This socket joins the encoder cable to a servo motor and keeps out water jets. Coordinates are (along, across) from its centre; heights are from the cover's seat below it.

- Seat: 22.4 by 25 mm. A 1.2 mm rubber cord seals on it, its centre line 16.3 by 21.1 with 1.85 corners, centred at (1.2, 0).
- Fixing: two 2 mm screws with 3 mm heads at (3.8, -6.4) and (-3.8, 6.4), heads bearing at 6.8.
- Plug: enters a space 8 by 7.6 down to height 3, and must fit one way only. Its seal presses at 3.5, between outlines of 14 by 19 and 19 by 22. Its M2 screws enter at (3.8, 6.4) and (-3.8, -6.4), from 7.4.
- Nine pins at 2.4 pitch, three by three, 1 mm thick with 1.6 collars, standing up to 6.2 and only 0.7 thick above 3.5; their tails reach 0.4 below the seat.

About 90 °C, 5 V signals, 60,000 a year.

Nine pins and four screw points in so small an area call for a moulding with its metal moulded in. PBT-GF30 V0 insulates, resists heat and holds its size.

The base plate is 3 mm thick, with a 1.6 mm floor that encloses the pins' collars. A shroud surrounds the plug's space, and a small rib inside it prevents wrong insertion.

Four 5.8 mm posts hold brass pieces 3 mm across, with at least 1.3 mm of plastic round them. Two are threaded for the plug's screws. Two are plain bushes, so the fixing screws' heads bear on brass. The bushes are 2.4 mm long and do not reach the seat, so the plastic below them still carries the clamping force.

A land raised 0.5 mm, 19.4 by 22.6 mm at its foot, takes the plug's seal outside the pins and all four posts.

Underneath, a groove 1.5 mm wide and 0.9 mm deep squeezes the cord by 25%. It has a wall on both sides, the outer one about 1 mm thick on three sides. The fixing screws lie inside this seal, so they need sealing under their heads.

CAD program (FreeCAD, mm):

```python
"""Encoder socket. The plug seals on the raised land, outside the pins and all four screw posts."""

import math

import FreeCAD as App
import Part
from FreeCAD import Vector

M2 = 2
M2_CLEAR = 2.2
CORE_DRAFT = 3
PLAY = 0.2
PLASTIC_DRAFT, SLIGHT_DRAFT = 1, 0.6
SOCKET_T = 3
GASKET_GROOVE = 1.5
GASKET_DEPTH = 0.9
INSERT_D, LOW_HEAD_D, LOW_HEAD_H = 3, 3, 0.6
INSERT_LENGTH = 3  # inserts and screw bushes are moulded in, with 1.3 of wall or more
PIN_FLOOR, PIN_COLLAR, PIN_TAIL = 1.6, 0.5, 1.8  # the pins are moulded in
SIGNAL_PLATE, SIGNAL_FIX, SIGNAL_LAND, SIGNAL_LAND_H = (22.4, 25), (3.8, 6.4), (19.4, 22.6), 0.5
SIGNAL_SHROUD, SIGNAL_ROOM, SIGNAL_SHROUD_H, SIGNAL_POST_D = (11, 15.4), (8, 7.6), 4.4, 5.8
SIGNAL_PITCH, SIGNAL_PIN_D, SIGNAL_TIP_D, SIGNAL_PIN_H = 2.4, 1, 0.7, 3.2
SIGNAL_SEAL, SIGNAL_SEAL_AT = (16.6, 21.4), 1.2


def diagonal(fix, hand):
    return [(fix[0], hand * fix[1]), (-fix[0], -hand * fix[1])]


SIGNAL_PINS = [(i * SIGNAL_PITCH, j * SIGNAL_PITCH) for i in (1, 0, -1) for j in (-1, 0, 1)]
SIGNAL_SCREWS, SIGNAL_INSERTS = diagonal(SIGNAL_FIX, -1), diagonal(SIGNAL_FIX, 1)


def inset(height, angle):
    return height * math.tan(math.radians(angle))


def pad(size, radius, at=(0, 0), grow=0.0, z=0.0):
    """The outline of a rounded rectangle at height z."""
    x, y, r = size[0] / 2 + grow, size[1] / 2 + grow, radius + grow
    cx, cy = x - r, y - r
    up = Vector(0, 0, 1)

    def point(px, py):
        return Vector(at[0] + px, at[1] + py, z)

    return Part.Wire([
        Part.makeLine(point(x, -cy), point(x, cy)),
        Part.makeCircle(r, point(cx, cy), up, 0, 90),
        Part.makeLine(point(cx, y), point(-cx, y)),
        Part.makeCircle(r, point(-cx, cy), up, 90, 180),
        Part.makeLine(point(-x, cy), point(-x, -cy)),
        Part.makeCircle(r, point(-cx, -cy), up, 180, 270),
        Part.makeLine(point(-cx, -y), point(cx, -y)),
        Part.makeCircle(r, point(cx, -cy), up, 270, 360),
    ])


def drafted(size, radius, start, end, angle):
    """A rounded rectangle extruded from start to end; it narrows by the angle."""
    narrowed = pad(size, radius, grow=-inset(abs(end - start), angle), z=end)
    return Part.makeLoft([pad(size, radius, z=start), narrowed], True, True)


def revolved(profile):
    """A profile of (diameter, station) corners, revolved about the axis."""
    points = [Vector(d / 2, 0, z) for d, z in profile]
    face = Part.Face(Part.makePolygon(points + points[:1]))
    return face.revolve(Vector(0, 0, 0), Vector(0, 0, 1), 360)


def signal_track(grow=0.0):
    """The inner wall of the encoder gasket's groove, or an outline that lies further out."""
    return pad(SIGNAL_SEAL, 2, (SIGNAL_SEAL_AT, 0), grow - GASKET_GROOVE / 2)


def gasket_groove(track):
    depth = Vector(0, 0, GASKET_DEPTH)
    outer = Part.Face(track(GASKET_GROOVE)).extrude(depth)
    return outer.cut(Part.Face(track()).extrude(depth))


def fixings(screws, inserts, top):
    """The room that bushes, inserts and screws take. Each head bears flat on its bush, not on the plastic."""
    seat, foot = top - LOW_HEAD_H, top - INSERT_LENGTH
    screw = revolved([(0, top), (LOW_HEAD_D + PLAY, top), (LOW_HEAD_D + PLAY, seat), (INSERT_D, seat),
                      (INSERT_D, foot), (M2_CLEAR, foot), (M2_CLEAR + 0.1, 0), (0, 0)])
    holes = [screw.translated(Vector(x, y, 0)) for x, y in screws]
    depth = min(top, INSERT_LENGTH + 1.5)
    for x, y in inserts:
        bore = Part.makeCylinder(INSERT_D / 2, INSERT_LENGTH, Vector(x, y, foot))
        holes.append(bore.fuse(Part.makeCylinder(M2 / 2, depth, Vector(x, y, top - depth))))
    return holes


def signal_underside():
    return [drafted(SIGNAL_ROOM, 1.5, 0, SOCKET_T - PIN_FLOOR, CORE_DRAFT), gasket_groove(signal_track)]


def pin_profile(d, tip_d, height):
    """(diameter, height) from the solder tail to the tip; the collar lies in the middle of the socket's floor, which begins at z = 0."""
    collar, top = d + 0.6, PIN_FLOOR + height
    under, over = (PIN_FLOOR - PIN_COLLAR) / 2, (PIN_FLOOR + PIN_COLLAR) / 2
    neck = [(d, PIN_FLOOR + 0.2), (tip_d, PIN_FLOOR + 0.5)] if tip_d < d else []
    return [(0, -PIN_TAIL), (d, -PIN_TAIL), (d, under), (collar, under), (collar, over), (d, over), *neck, (tip_d, top - 0.4), (tip_d / 2, top), (0, top)]


def pin_set(pin, places):
    """A socket's pins as they stand in its mould."""
    return [pin.translated(Vector(x, y, SOCKET_T - PIN_FLOOR)) for x, y in places]


def make_signal_pin():
    return revolved(pin_profile(SIGNAL_PIN_D, SIGNAL_TIP_D, SIGNAL_PIN_H))


def key_outline(grow, z):
    x, y = SIGNAL_ROOM[0] / 2, SIGNAL_PITCH / 2
    dx, dy = 1.6 / 2 + grow, 1 / 2 + grow
    corners = [(-dx, -dy), (dx, -dy), (dx, dy), (-dx, dy), (-dx, -dy)]
    return Part.makePolygon([Vector(x + i, y + j, z) for i, j in corners])


top = SOCKET_T + SIGNAL_SHROUD_H
post_inset = inset(SIGNAL_SHROUD_H, SLIGHT_DRAFT)

room = drafted(SIGNAL_ROOM, 1.5, top, SOCKET_T, SLIGHT_DRAFT)
key = Part.makeLoft([key_outline(post_inset, SOCKET_T), key_outline(0, top)], True, True)  # the key
room = room.cut(key)

socket = drafted(SIGNAL_PLATE, 1.5, 0, SOCKET_T, PLASTIC_DRAFT)
socket = socket.fuse(drafted(SIGNAL_LAND, 5, SOCKET_T, SOCKET_T + SIGNAL_LAND_H, 15))
socket = socket.fuse(drafted(SIGNAL_SHROUD, 1.5, SOCKET_T, top - 0.6, SLIGHT_DRAFT))
for x, y in SIGNAL_SCREWS + SIGNAL_INSERTS:
    post = Part.makeCone(SIGNAL_POST_D / 2, SIGNAL_POST_D / 2 - post_inset, SIGNAL_SHROUD_H, Vector(x, y, SOCKET_T))
    socket = socket.fuse(post)
socket = socket.removeSplitter()

socket = socket.cut(room)
for hollow in signal_underside() + fixings(SIGNAL_SCREWS, SIGNAL_INSERTS, top):
    socket = socket.cut(hollow)
for pin in pin_set(make_signal_pin(), SIGNAL_PINS):
    socket = socket.cut(pin)

result = socket.removeSplitter()
Part.show(result)
```
